This is the lower corner cover at the right rear of a mobile robot: visible, often knocked, 400 a year. x and y count from the robot's middle, z from the ground.

Outside, it continues the body line: x = 589, y = 647, corner radius 100. It runs from a sill ending at y = 335.5 round to a wall face at x = 291. Inboard of the sill, the side wall's face at x = 553 ends at y = 340. The floor plate's top is at z = 32; 3.9 mm tapping screws come up through it at (400, 618), (540, 600) and (564, 370). A bumper and its rail fill the edge up to z = 43, but on the side the bumper starts only at y = 405; cover the gap ahead of it down to about z = 30.

Above, the next cover begins at z = 97. Close the view into the chassis up to there. Between z = 60 and 95 keep clear outside the line (562, 340), (508, 583), (296, 634), where scanner beams pass. A castor swings 81 mm about (418, 485).

The shape is a ledge with a wall standing on it. The ledge follows the body line from z = 45 to 58, just above the bumper's rail, and is hollow underneath. The wall stands back behind the beam line and rises to z = 105.5, so it ends 8.5 mm above the next cover's lower edge and leaves no gap to look through above it. Its ends come close to the chassis: a wall that stopped at x = 295.3 and y = 343.3 would leave upright slits, 4.3 mm wide at the wall face at x = 291 and 4.5 mm at the side wall's end. Length alone wouldn't close the second one, since a wall 2 mm behind the beam line still stands 3.7 mm outboard of the side wall's face at y = 340.5. So the leg along the side stands 3.6 mm behind that line and ends at x = 555.1, y = 340.4, and the other leg runs on to x = 293.1. That leaves 2.1 mm at the foot of both slits and about 2.6 mm at the top. Any closer, the rounding at the wall's root would run off the ledge, whose open sides lean back. The wall passes the castor's swing by about 21.5 mm, the ledge by 18.6.

ABS takes knocks and has its colour all through, so scratches show less than on paint. Injection moulding forms ledge, wall, foot and bosses in one shot at 400 a year.

The mould opens vertically, and everything follows from that. Walls are 3 mm (the standing one thins to 2.2 mm at its top), the ledge's outer face leans 1 degree and the standing wall half a degree, and the open sides lean 3 degrees where the halves shut on each other. Inside corners and roots are rounded. Three bosses reach down to the floor plate, with tapered holes of 3.5 to 3.0 mm for the screws. A foot from y = 336 to 400 fills the gap ahead of the bumper.

The part in build123d (millimetres):

```python
"""Rear skirt right."""

from functools import cache
from build123d import *

LENGTH = 1310
WIDTH = 1194
BUMPER_OUT = 8
EDGE_X, EDGE_Y, CORNER_R = WIDTH // 2 - BUMPER_OUT, LENGTH // 2 - BUMPER_OUT, 100
FLOOR_Z, FLOOR_T = 26, 6
FLOOR_TOP = FLOOR_Z + FLOOR_T
DECK_IN = 283
WALL_T = 5
WALL_BACK = 3  # the slot wall, whose face lies at x = 291, stands back this far from the floor plate's edge
SLOT_OUT = DECK_IN + WALL_BACK
PRONG_IN = SLOT_OUT + WALL_T
SIDE_X = 553
SHELL, DRAFT, SEAM = 3, 1, 0.5
SHUT_OFF, INSIDE_R, ROOT_R = 3, SHELL / 2, SHELL / 4  # lean of the open sides, and radii in inside corners and at the roots of walls and bosses
BAND_FRONT, BAND_REAR = (320, 106, 148), (336, 97, 143)  # start along the side, lower edge, ledge
LEDGE_Z, RIM_Z, FOOT_Z = 58, 45, 30
FRONT_FOOT, REAR_FOOT = 336, (264, 400)  # the seam between sill and rear skirt runs through the rear foot
FRONT_SKIRT_BOSSES = [(330, 626), (540, 600), (564, 380)]
REAR_SKIRT_BOSSES = [(400, 618), (540, 600), (564, 370)]
Z = Vector(0, 0, 1)
CUT = Mode.SUBTRACT


def grid(dx, dy, centre=(0, 0)):
    return [(centre[0] + i * dx / 2, centre[1] + j * dy / 2) for i in (-1, 1) for j in (-1, 1)]


def outline(points, mode=Mode.ADD):
    """A polygon; a third figure rounds that corner."""
    turning = sum(p[0] * q[1] - q[0] * p[1] for p, q in zip(points, [*points[1:], points[0]]))
    with BuildSketch() as shape:
        Polygon(*[p[:2] for p in (points if turning > 0 else points[::-1])], align=None)
        for p in points:
            if len(p) > 2:
                fillet(shape.vertices().sort_by_distance((*p[:2], 0))[0], p[2])
    return shape.sketch if mode is None else add(shape.sketch, mode=mode)


def level(points, z):
    return [(*p, z) for p in points]


def drafted(points, z0, z1, draft=DRAFT, mode=Mode.ADD):
    extrude(Plane.XY.offset(z0) * outline(points, None), amount=z1 - z0, taper=draft, mode=mode)


def corner(start, inset=0):
    """Outline of a corner piece before its open sides are trimmed: along the side from start, and round the corner past the slot wall."""
    return [(DECK_IN, start + inset), (EDGE_X - inset, start + inset), (EDGE_X - inset, EDGE_Y - inset, CORNER_R - inset), (DECK_IN, EDGE_Y - inset)]


def corner_block(start, inner, low, ledge):
    """Its open sides, at the slot wall and along the inner points, lean more than its walls, since the mould's halves shut on each other there."""
    near = PRONG_IN + SEAM
    drafted(corner(start), low, ledge)
    drafted([(near, LENGTH), (near, inner[0][1]), *inner[1:], (LENGTH, 0), (LENGTH, LENGTH)], low, ledge, SHUT_OFF, Mode.INTERSECT)


def corner_room(start, low, ledge, recess=None):
    """The hollow of a corner piece, rounded where its walls meet."""
    with BuildPart() as room:
        drafted(corner(start, SHELL), low, ledge - SHELL)
        if recess:
            add(recess, mode=CUT)
        top, side = faces().sort_by(Axis.Z)[-1], faces().sort_by(Axis.X)[-1]
        fillet((top.edges() + side.edges()).filter_by_position(Axis.Z, low + 1, ledge), INSIDE_R)
    return room.part


def round_roots(z):
    """Rounds the roots of all that stands on the level faces at z."""
    ledges = faces().filter_by(Plane.XY).filter_by_position(Axis.Z, z - 0.01, z + 0.01)
    fillet([edge for ledge in ledges for wire in ledge.inner_wires() for edge in wire.edges()], ROOT_R)


def rib(line, t=SHELL):
    """Outline of a wall that lies t thick to the left of a line, and is rounded inside its bends."""
    ways = [(Vector(b) - Vector(a)).normalized() for a, b in zip(line, line[1:])]
    lefts = [Z.cross(a + b) / (1 + a.dot(b)) for a, b in zip([ways[0], *ways], [*ways, ways[-1]])]
    first, *bends, last = [(p[0] + t * n.X, p[1] + t * n.Y) for p, n in zip(line, lefts)]
    return [*line, last, *[(*p, INSIDE_R) for p in bends[::-1]], first]


FRONT_SKIRT = (BAND_FRONT[0], ((0, 622), (485, 580), (524, 540), (SIDE_X + SEAM, 342), (SIDE_X + SEAM, 0)), (((562, 322), (531, 543)), ((490, 587.5), (PRONG_IN + 5, 631))))
REAR_SKIRT = (BAND_REAR[0], ((0, 622), (499, 574), (SIDE_X + SEAM, 340.5), (SIDE_X + SEAM, 0)), (((558, 341), (505, 580), (PRONG_IN + 2.8, 631.5)),))  # the wall ends 2.1 from the slot wall and the side wall, where its root's rounding still lies on the ledge


@cache
def skirt_skin(kind):
    """Outer form of a skirt: its ledge, and the walls that stand back from the scan plane."""
    start, inner, walls = kind
    with BuildPart() as skin:
        corner_block(start, inner, RIM_Z, LEDGE_Z)
        for line in walls:
            drafted(rib(line), LEDGE_Z, BAND_FRONT[1] - SEAM, DRAFT / 2)
        round_roots(LEDGE_Z)
    return skin.part


@cache
def skirt(kind):
    start, *_ = kind
    front = kind is FRONT_SKIRT
    bosses = FRONT_SKIRT_BOSSES if front else REAR_SKIRT_BOSSES
    foot = grid(FRONT_FOOT - PRONG_IN - SEAM, SHELL, ((FRONT_FOOT + PRONG_IN + SEAM) / 2, EDGE_Y - SHELL / 2)) if front else grid(SHELL, REAR_FOOT[1] - start, (EDGE_X - SHELL / 2, (start + REAR_FOOT[1]) / 2))
    with BuildPart() as piece:
        add(skirt_skin(kind))
        add(corner_room(start, RIM_Z, LEDGE_Z), mode=CUT)
        extrude(Plane.XY.offset(RIM_Z) * outline([foot[k] for k in (0, 1, 3, 2)], None), amount=FOOT_Z - RIM_Z, taper=DRAFT / 2)
        with Locations(*level(bosses, FLOOR_TOP)):
            Cone(4, 4.25, LEDGE_Z - SHELL - FLOOR_TOP, align=(Align.CENTER, Align.CENTER, Align.MIN))
            round_roots(LEDGE_Z - SHELL)
            Cone(1.75, 1.5, LEDGE_Z - SHELL - FLOOR_TOP, align=(Align.CENTER, Align.CENTER, Align.MIN), mode=CUT)
    return piece.part


result = skirt(REAR_SKIRT)
```
